- In a slipping clutch on a robot's flipper shaft, this part passes the springs' force to the plungers. It carries no torque.
- Shaft: 20 mm in diameter; the part must slide on it by 0.6 mm whenever the clutch slips.
- One side: eight hardened plungers, 6 mm in diameter, on a 34 mm circle.
- Other side: a stack of disc springs, 40 mm outside and 20.4 mm in the bore. The first spring touches with its inner edge.
- Force: 7000 N at rest, 7950 N while slipping.
- Everything lies inside a tube of 47 mm bore, greased and dry.
- Quantity: 60 a year.

The springs push at a radius of 10.4 mm and the plungers push back at 17 mm, so the part is not merely squeezed: it is dished. That decides its thickness and material.

At 5 mm thick, the 7950 N over a 6.6 mm lever gives about 280 MPa of hoop stress at the bore. Hardened 42CrMo4 carries that with ample reserve, and its hard faces resist the plungers' ends and the spring's edge.

The outside is 41 mm. The plungers reach out to 40 mm, so they stand on the face with a little to spare, and 3 mm remain to the tube all round. The bore of 20.2 mm slides freely on the shaft. All edges have 0.3 mm chamfers. It is a plain ring: turned, hardened and blackened.

The part in FreeCAD (millimetres):

```python
"""Clutch ring. Spreads the discs' force over the plungers; it carries no torque."""

import FreeCAD as App
import Part
from FreeCAD import Vector

SHAFT_D = 20
CLUTCH_D = 43
CLUTCH_RING_T = 5


def ring(bore, outside, length, edge):
    """Ring about z with all four circular edges chamfered."""
    outer = Part.makeCylinder(outside / 2, length)
    inner = Part.makeCylinder(bore / 2, length + 2, Vector(0, 0, -1))
    body = outer.cut(inner)
    circles = [e for e in body.Edges if isinstance(e.Curve, Part.Circle)]
    return body.makeChamfer(edge, circles)


result = ring(SHAFT_D + 0.2, CLUTCH_D - 2, CLUTCH_RING_T, 0.3)
Part.show(result)
```
